Please design the long side wall of a small open box that holds a date stamp head down. Heights are from the box's foot.

Two of these walls stand with their inner faces 22 mm apart, between end walls whose inner faces are 37 mm apart. A floor 3 mm thick lies between them, level with the foot. The stamp's wheels, 24.5 mm across, rest on the inner top edges of both walls. Its inked type then hangs 17.4 mm below those edges and must stay at least 1 mm above the floor.

The box may be 35 mm wide and 25 mm high outside. It carries the stamp's 0.4 N and the odd knock on a desk. It is sold as a gift, so it is seen from all sides, and cost matters. We need 100,000 walls a year.

The height comes from the type: 3 mm of floor, 17.4 mm of hanging head and at least 1 mm of air make 21.4 mm. I take 22.5 mm, which leaves 2.1 mm of air and stays inside the 25 mm limit.

The load is next to nothing, so looks and price choose the material. I use beech strip, planed to section with the grain along it and simply cross-cut to 37 mm. The ends stay square for a plain glued butt joint.

The wall is 4 mm thick at the foot, which makes the box 30 mm wide. The inner face is upright from floor to rim. The outside is upright to 11 mm and then leans in by 3 mm, for a lighter look. That leaves a 1 mm land at the top, where a sharp edge would splinter under the wheels. Varnish goes on after the box is glued and sanded.

The part in CadQuery (millimetres):

```python
"""Long wall."""

import cadquery as cq

BOX_L, BOX_D, BOX_H, KNEE, BEVEL = 43, 30, 22.5, 11, 3
END_T = 3
WALL_T = 4
INSIDE_L, INSIDE_D = BOX_L - 2 * END_T, BOX_D - 2 * WALL_T


def wall_section():
    """A long wall's corners (y, z), from the foot of its inner face outward."""
    return [(INSIDE_D / 2, 0), (BOX_D / 2, 0), (BOX_D / 2, KNEE), (BOX_D / 2 - BEVEL, BOX_H), (INSIDE_D / 2, BOX_H)]


result = cq.Workplane("YZ").polyline(wall_section()).close().extrude(INSIDE_L / 2, both=True)
```
